The horn turns a servo's output into pushrod movement. Take the output axis as centre and the servo's mounting face as height zero.

It fits a steel spline, 25 teeth, 3.9 mm over the tips, 30° pressure angle, reaching from 8.6 to 11.6 mm. An M2 screw with a 4.2 mm head holds it down. The arm's top face must be at 13.0 mm, to line up with the pushrods. Below it are the case's bearing boss, up to 8.2 mm, and a small boss, 3 mm across, up to 8.8 mm, centred 6 mm from the axis.

Pushrods have 1.2 mm ends and hook in at 8.5 mm radius, pulling in the arm's plane: 20 N in short spells, 30 N at stall. Builders want shorter throws too, and a way to trim neutral in steps finer than one tooth. We need 30,000 a year.

One spline tooth is 14.4°. Four arms at right angles solve the trim: 90° is 6¼ teeth, so changing to the next arm shifts neutral by a quarter tooth, 3.6°. The horn is therefore a cross. The next arm has other throws, though: to keep the throw, at 8.5 mm for one, only the opposite arm serves, and the step is half a tooth, 7.2°.

It is injection moulded in PA6, which forms the fine socket and gives a little under shock. The arms are 3.9 x 1.8 mm with 2 mm root fillets. Where the fillet ends, 30 N at stall makes 30 x 4.55 / 4.56 = 30 MPa; the working pull makes 20 MPa. PA6 that has taken up moisture from the air yields at about 40 to 45 MPa. An arm 1.2 mm thick would see 30 x 4.55 / 3.04 = 45 MPa at stall, with nothing in hand, and could stay bent.

The long arms span 20 mm, with holes at 4.5, 6.5 and 8.5 mm. The short ones span 18 mm, with holes at 5.5 and 7.5 mm, so the throws fall between. All the holes are 1.3 mm wide; at 1.2 mm, the same as the pushrods' ends, they would leave no play to hook in and turn.

The hub is 7 mm across and starts 0.6 mm above the bearing boss. The arms' undersides are at 11.2 mm, 2.4 mm over the small boss. A 1.2 mm floor above the spline takes the screw's clamp, and a raised ring surrounds its head.

The part in CadQuery (millimetres):

```python
"""Horn. The output axis is z, and the servo's mounting face is at z = 15.7."""

from math import acos, cos, pi, radians, sin, tan
import cadquery as cq

EDGE_R = 0.3
SHAFT_TOP = 27.3
SPLINE_D, SPLINE_TEETH, SPLINE_ANGLE = 3.9, 25, 30  # 25-tooth 3.9 mm micro servo spline
SPLINE_MODULE = SPLINE_D / (SPLINE_TEETH + 2)
THREAD_D = 2.0
HORN_TOP, HORN_T, HORN_HUB_D, HORN_HUB_Z = 28.7, 1.8, 7.0, 24.5
HORN_LONG, HORN_SHORT, ARM_W, ARM_ROOT_R = 20.0, 18.0, 3.9, 2.0
LINK_HOLE, LONG_HOLES, SHORT_HOLES = 1.3, (4.5, 6.5, 8.5), (5.5, 7.5)
RING_D, RING_BORE, RING_H, HEAD_SEAT_Z = 5.4, 4.4, 0.5, 28.5
HORN_EDGE_R = 0.15


def level(z):
    return cq.Workplane("XY", origin=(0, 0, z))


def polar(radius, angle):
    return radius * cos(angle), radius * sin(angle)


def teeth(plane, module, count, pressure, addendum, dedendum):
    """The outline of an involute spline with a tooth on +x and flat roots."""
    pitch_r, angle, step = module * count / 2, radians(pressure), 2 * pi / count
    base_r = pitch_r * cos(angle)
    tip_r, root_r = pitch_r + module * addendum, pitch_r - module * dedendum
    at_base = module * pi / 2 / (2 * pitch_r) + tan(angle) - angle
    low = max(base_r, root_r)
    flank = [(r, at_base - tan(acos(base_r / r)) + acos(base_r / r)) for r in (low, (low + tip_r) / 2, tip_r)]
    (_, foot), (mid_r, mid), (_, crest) = flank
    outline = plane.moveTo(*polar(low, -foot))
    for middle in [k * step for k in range(count)]:
        outline = (
            outline
            .threePointArc(polar(mid_r, middle - mid), polar(tip_r, middle - crest))
            .threePointArc(polar(tip_r, middle), polar(tip_r, middle + crest))
            .threePointArc(polar(mid_r, middle + mid), polar(low, middle + foot))
            .threePointArc(polar(root_r, middle + step / 2), polar(low, middle + step - foot))
        )
    return outline.close()


def horn_socket():
    """The spline socket in a horn's hub."""
    socket = teeth(
        level(HORN_HUB_Z), SPLINE_MODULE, SPLINE_TEETH, pressure=SPLINE_ANGLE, addendum=1.05, dedendum=0.5
    ).extrude(SHAFT_TOP - HORN_HUB_Z)
    lead_in = cq.Solid.makeCone(
        SPLINE_D / 2 + EDGE_R, SPLINE_D / 2 - EDGE_R, 2 * EDGE_R, pnt=cq.Vector(0, 0, HORN_HUB_Z)
    )
    return socket.union(cq.Workplane(obj=lead_in))


arms = level(HORN_TOP - HORN_T).slot2D(HORN_LONG, ARM_W).extrude(HORN_T)
arms = arms.union(level(HORN_TOP - HORN_T).slot2D(HORN_SHORT, ARM_W, 90).extrude(HORN_T))
arms = (
    arms.edges("|Z")
    .edges(cq.selectors.BoxSelector((-ARM_W, -ARM_W, HORN_HUB_Z), (ARM_W, ARM_W, HORN_TOP)))
    .fillet(ARM_ROOT_R)
)
arms = arms.faces(">Z").edges().fillet(HORN_EDGE_R)
link_holes = [(side * r, 0) for side in (1, -1) for r in LONG_HOLES]
link_holes += [(0, side * r) for side in (1, -1) for r in SHORT_HOLES]
horn = arms.cut(level(HORN_TOP - HORN_T).pushPoints(link_holes).circle(LINK_HOLE / 2).extrude(HORN_T))
horn = horn.union(level(HORN_HUB_Z).circle(HORN_HUB_D / 2).extrude(HORN_TOP - HORN_T - HORN_HUB_Z))

# Ring round the screw's head, and the index pip
horn = horn.union(level(HORN_TOP).circle(RING_D / 2).extrude(RING_H))
horn = horn.cut(level(HEAD_SEAT_Z).circle(RING_BORE / 2).extrude(HORN_T))
horn = horn.faces(">Z").edges().fillet(HORN_EDGE_R)
pip = (
    cq.Workplane("XY")
    .box(0.6, 0.5, RING_H / 2, centered=(True, True, False))
    .translate((RING_D / 2 + 0.1, 0, HORN_TOP))
    .rotate((0, 0, 0), (0, 0, 1), -45)
)
horn = horn.union(pip)

horn = horn.cut(level(SHAFT_TOP).circle(THREAD_D / 2 + 0.1).extrude(HORN_TOP - SHAFT_TOP))
horn = horn.cut(horn_socket())

result = horn
```
